This is the moving half of a drone arm's folding joint: it joins a 35 × 31 mm carbon tube to a fixed half and turns up by 95° on a 5 mm pin. Measured outboard from the parting face and from the arm's axis, the pin lies at 0, 15 mm up, in a fork 10.2 mm wide, whose floor lies 5.1 mm inboard of the pin, with lugs of 5.7 mm radius, outside which, from 11.7 mm off centre on the right, stands a quadrant of 14 mm radius; the tube begins at 26 mm and is drilled from side to side for 3 mm pins at 61 mm, and a nut with a 42.6 mm bore slides over the part, bears at 26 mm and pulls it home with up to 5 kN, dragging on a 38 × 2 mm O-ring. A 4 mm catch pivots on a 3 mm pin at 11.5 mm, 1.5 mm below the axis and 13.7 mm to the right looking outboard, pushed by a 3 mm spring 9 mm lower, six leads run through an acetal bush of 17.4 mm bore, which is pressed into a 20 mm hole from the tube's side up to its 22.4 mm flange, thrust bends the joint with 55 N·m, and 240 are needed a year.

Nearly everything here is round about the arm's axis, so the part is turned from 7075, and the hinge side is then milled.

The body is 42.5 mm across to guide the nut. Its shoulder at the tube's end takes the nut's pull. A plug of 30.7 mm reaches 50 mm into the tube and leaves 0.15 mm all round for the bond, with a 3 mm cross hole for pins. Bored to 27 mm, the plug sees 55,000 / 1,141 mm³ = 48 MPa.

A tongue 10 mm wide enters the fork and holds a 7 mm bush on the pin. The eye is only 1.5 mm thick on its free side, but the nut presses the solid side against the pin. Even with all 5 kN on the pin, the bush carries 5,000 / (5 × 10) = 100 MPa.

Beside the tongue the flanks are cut away for lugs and quadrant. A flat on the tongue's back meets the fork's floor at 95° and is the stop. A slot takes the catch, and a blind hole its spring.

The model, in FreeCAD:

```python
"""Hinge sleeve. x runs outboard along the arm's axis and z up; the parting face, from which the brief measures, lies at x = 24."""

import math
import FreeCAD as App
import Part
from FreeCAD import Vector

LEAD_IN = 0.5
TUBE_D = 35
TUBE_WALL = 2
TUBE_S = 50
HINGE_S = 24
HINGE_Z = 15
HINGE_BUSH = 7
FOLD = 95
PIN_PRESS = 0.02
LUG_ROOM = 6
LUG_FILLET = 2.6
TONGUE_W = 10
TONGUE_R = 5
TONGUE_FLAT = 7.5
FORK_DEPTH = 5.1
JOINT_D = 42.5
JOINT_BORE = 20
EDGE = 0.8
GROOVE_D = 39.3
GROOVE_FROM = 42
GROOVE_W = 2.7
PLUG_L = 50
PLUG_BORE = 27
PLUG_STEP = 41.5
BOND_GAP = 0.3
CROSS_PIN = 3
CROSS_PIN_S = 85
QUADRANT_R = 14
QUADRANT_Y = 11.7
QUADRANT_PLAY = 0.3
PAWL_AT = (11.5, -16.5)
PAWL_T = 4
PAWL_R = 3.3
PAWL_PIN = 3
PAWL_PLAY = 0.2
PAWL_HEEL = 4
PAWL_DROP = 13
PAWL_SLOT = (13, -16)
PAWL_SPRING_Z = -25.5
PAWL_SPRING_DEPTH = 10
PAWL_SPRING_HOLE = 3.3


def sin(degrees):
    return math.sin(math.radians(degrees))


def cos(degrees):
    return math.cos(math.radians(degrees))


def turned(outline):
    """A body of revolution about x from (radius, place along the axis) corners."""
    points = [Vector(along, 0, r) for r, along in outline]
    return Part.Face(Part.makePolygon(points + points[:1])).revolve(Vector(0, 0, 0), Vector(1, 0, 0), 360)


HINGE = App.Placement(Vector(HINGE_S, 0, HINGE_Z), App.Rotation(Vector(1, 0, 0), 90))  # sketches of the joint are drawn about its pin
PAWL_Y, PAWL_FLOOR = QUADRANT_Y + PAWL_T / 2, PAWL_AT[0] + PAWL_R * cos(PAWL_DROP) + PAWL_HEEL * sin(PAWL_DROP)


def polar(radius, angle):
    return Vector(radius * cos(angle), radius * sin(angle), 0)


def flank_waste(radius):
    """What is milled off the sleeve beside its tongue: room for a lug or the quadrant, and for the fixed half's back when the arm is folded."""
    far, touch = JOINT_D, polar(radius, 90 - FOLD)
    bottom = Vector(0, -radius, 0)
    arc = Part.Arc(bottom, polar(radius, -FOLD / 2), touch).toShape()
    lines = Part.makePolygon([touch, touch + polar(far, 180 - FOLD), Vector(-far, far, 0), Vector(-far, -far, 0), Vector(0, -far, 0), bottom])
    return Part.Face(Part.Wire([arc] + lines.Edges))


def tongue_waste():
    """The flat on the tongue's back meets the floor of the fork when the arm is folded."""
    far, back = JOINT_D, 180 - FOLD + math.degrees(math.atan2(FORK_DEPTH - TONGUE_R, JOINT_D / 2 - HINGE_Z))
    start = polar(TONGUE_R, back)
    end = start + polar(TONGUE_FLAT + LUG_FILLET, back - 90)

    # fillet between the tongue's round and its front
    reach = TONGUE_R + LUG_FILLET
    low = Vector(-LUG_FILLET, -math.sqrt(reach ** 2 - LUG_FILLET ** 2), 0)
    low_angle = math.degrees(math.atan2(-low.y, -low.x))
    low_line = low + Vector(LUG_FILLET, 0, 0)
    low_round = low + polar(LUG_FILLET, low_angle)

    # fillet at the end of the flat
    along = (end.x - LUG_FILLET - start.x - LUG_FILLET * cos(back)) / cos(back - 90)
    flat_end = start + polar(along, back - 90)
    high = flat_end + polar(LUG_FILLET, back)
    high_line = high + Vector(LUG_FILLET, 0, 0)

    edges = [
        Part.Arc(low_line, low + polar(LUG_FILLET, low_angle / 2), low_round).toShape(),
        Part.Arc(low_round, Vector(-TONGUE_R, 0, 0), start).toShape(),
        Part.LineSegment(start, flat_end).toShape(),
        Part.Arc(flat_end, high + polar(LUG_FILLET, (back - 180) / 2), high_line).toShape(),
    ]
    lines = Part.makePolygon([high_line, end + Vector(0, far, 0), Vector(-far, far, 0), Vector(-far, -far, 0), Vector(0, -far, 0), low_line])
    return Part.Face(Part.Wire(edges + lines.Edges))


PLUG_D, PLUG_END = TUBE_D - 2 * TUBE_WALL - BOND_GAP, TUBE_S + PLUG_L
SLEEVE_OUTLINE = [(JOINT_D / 2, HINGE_S - TONGUE_R - 0.5), (JOINT_D / 2, TUBE_S - EDGE), (JOINT_D / 2 - EDGE, TUBE_S), (PLUG_D / 2, TUBE_S),
                  (PLUG_D / 2, PLUG_END - LEAD_IN), (PLUG_D / 2 - LEAD_IN, PLUG_END)]
SLEEVE_BORE = [(PLUG_BORE / 2 + EDGE, PLUG_END), (PLUG_BORE / 2, PLUG_END - 2 * EDGE), (PLUG_BORE / 2, PLUG_STEP), (JOINT_BORE / 2 + LEAD_IN, PLUG_STEP),
               (JOINT_BORE / 2, PLUG_STEP - LEAD_IN), (JOINT_BORE / 2, SLEEVE_OUTLINE[0][1])]


def pawl_slot():
    """Seen along the arm."""
    r = PAWL_T / 2 + PAWL_PLAY
    half = PAWL_SLOT[0] / 2 - r
    centre = Vector(HINGE_S, -PAWL_Y, HINGE_Z + PAWL_SLOT[1])
    a, b = centre + Vector(0, r, -half), centre + Vector(0, r, half)
    c, d = centre + Vector(0, -r, half), centre + Vector(0, -r, -half)
    return Part.Face(Part.Wire([
        Part.LineSegment(a, b).toShape(),
        Part.Arc(b, centre + Vector(0, 0, half + r), c).toShape(),
        Part.LineSegment(c, d).toShape(),
        Part.Arc(d, centre + Vector(0, 0, -half - r), a).toShape(),
    ]))


PAWL_PIVOT = Vector(HINGE_S + PAWL_AT[0], -PAWL_Y, HINGE_Z + PAWL_AT[1])
PAWL_SPRING_SEAT = Vector(HINGE_S + PAWL_SPRING_DEPTH, -PAWL_Y, HINGE_Z + PAWL_SPRING_Z)


def cross_hole(diameter, centre, length):
    """A cylinder along y, centred on a point."""
    return Part.makeCylinder(diameter / 2, length, centre - Vector(0, length / 2, 0), Vector(0, 1, 0))


def make_hinge_sleeve():
    sleeve = turned(SLEEVE_OUTLINE + SLEEVE_BORE)
    sleeve = sleeve.cut(turned([(GROOVE_D / 2, GROOVE_FROM), (JOINT_D, GROOVE_FROM), (JOINT_D, GROOVE_FROM + GROOVE_W), (GROOVE_D / 2, GROOVE_FROM + GROOVE_W)]))
    waste = tongue_waste().translated(Vector(0, 0, -JOINT_D)).extrude(Vector(0, 0, 2 * JOINT_D))
    sleeve = sleeve.cut(waste.transformed(HINGE.toMatrix()))
    for side in (1, -1):
        for y, radius in ((TONGUE_W / 2, LUG_ROOM), (QUADRANT_Y - PAWL_PLAY, QUADRANT_R + QUADRANT_PLAY)):
            waste = flank_waste(radius).translated(Vector(0, 0, side * y)).extrude(Vector(0, 0, side * JOINT_D))
            sleeve = sleeve.cut(waste.transformed(HINGE.toMatrix()))
    sleeve = sleeve.cut(pawl_slot().extrude(Vector(PAWL_FLOOR, 0, 0)))
    sleeve = sleeve.cut(cross_hole(HINGE_BUSH, HINGE.Base, 2 * JOINT_D))
    sleeve = sleeve.cut(cross_hole(PAWL_PIN - PIN_PRESS, PAWL_PIVOT, JOINT_BORE))
    sleeve = sleeve.cut(Part.makeCylinder(PAWL_SPRING_HOLE / 2, PAWL_SPRING_DEPTH, PAWL_SPRING_SEAT, Vector(-1, 0, 0)))
    sleeve = sleeve.cut(cross_hole(CROSS_PIN, Vector(CROSS_PIN_S, 0, 0), 2 * JOINT_D))
    return sleeve.removeSplitter()


result = make_hinge_sleeve()
Part.show(result)
```
